This is the bottom of the electrics cabinet at the rear of a cart. It closes the space between two side walls, 767 mm apart inside, and runs 288.5 mm from the front face of the cabinet's front wall (datum, with the cart's centre line) to the rear wall. Spray from the wheels must stay out.

It lies on two frame rails, 412 mm apart between their inner faces, and on a cross rail from 240 to 270 mm. It carries a 10.5 kg battery in a tray, held down by M6 screws at 182 mm, 187 mm to each side. Cables come up through three snap bushings, made for a 30 mm hole in 1.5 mm sheet, at 57 mm: one central, the others 100 mm to each side. M8 body screws pass at 225 mm, 348 mm to each side, and need 2.5 mm of float all round. 150 a year.

The bushings settle the thickness: 1.5 mm. The frame carries the floor, so it needs no more than that. A flat sheet of DC01, 767 × 288.5 mm, is laser-cut with all its holes and needs no bend. It is welded to the walls all round, which leaves no open seam for spray, and is powder-coated with the body.

The three cable holes are 30 mm. The bushings alone don't seal: their bore is 27.6 mm and the cables fill less than a fifth of it, so spray would get in there. Each bore is therefore packed full round its cables with non-hardening sealing putty before the cart is used, from inside the cabinet with the battery out. The putty is also pressed over the bushing's slit skirt down to the sheet, since a snap bushing isn't tight in its hole either. Whoever changes a cable packs its bore again. The two body screws get 13 mm holes: 8 mm of screw and 2.5 mm of float on each side. For the battery's hold-down there are two 8.7 mm holes for M6 clinch nuts, pressed in from below, so the battery is changed from inside the cabinet. They lie 19 mm inside the rails, so the nuts clear them.

Between the rails the sheet spans 412 mm, and the battery's tray stiffens it there.

The model, in CadQuery:

```python
"""Cabinet floor. Welded into the body all round; lies on the frame's rails. The front face of the cabinet's front wall is at y = 950, the sheet's underside at z = 0."""

import cadquery as cq

SHEET = 1.5  # skins; also their inner bend radius
CLINCH = {3: (4.2, 6.3, 1.5), 4: (5.4, 7.9, 2), 5: (6.4, 8.7, 2), 6: (8.7, 11, 4)}  # clinch nuts: hole, body, height
GROMMET_HOLE = 30  # for snap bushings, packed with sealing putty round the cables and down to the sheet
BODY_HALF = 385
REAR_Y = 1240
BULKHEAD_Y = 950
RAIL_W = 30
CROSS_Y = (35, 1205)
MOUNT_X = 348
MOUNT_PAD = (40, 30)
MOUNT_HOLE = 13  # the body floats 2.5 each way on its M8 screws, under large washers
FLOOR_GROMMETS = ((-100, 1007), (0, 1007), (100, 1007))
BATTERY_Y = 1132
STRAP_SCREW_X = 187
SIDES = (-1, 1)
INNER_X = BODY_HALF - SHEET
MOUNTS = [(s * MOUNT_X, CROSS_Y[1] - (RAIL_W + MOUNT_PAD[1]) / 2) for s in SIDES]


floor = (
    cq.Workplane("XY")
    .box(2 * INNER_X, REAR_Y - SHEET - BULKHEAD_Y, SHEET, centered=(True, False, False))
    .translate((0, BULKHEAD_Y, 0))
    .pushPoints(FLOOR_GROMMETS)
    .circle(GROMMET_HOLE / 2)
    .cutBlind(SHEET)
    .pushPoints([(s * STRAP_SCREW_X, BATTERY_Y) for s in SIDES])
    .circle(CLINCH[6][0] / 2)
    .cutBlind(SHEET)
    .pushPoints(MOUNTS)
    .circle(MOUNT_HOLE / 2)
    .cutBlind(SHEET)
)

result = floor
```
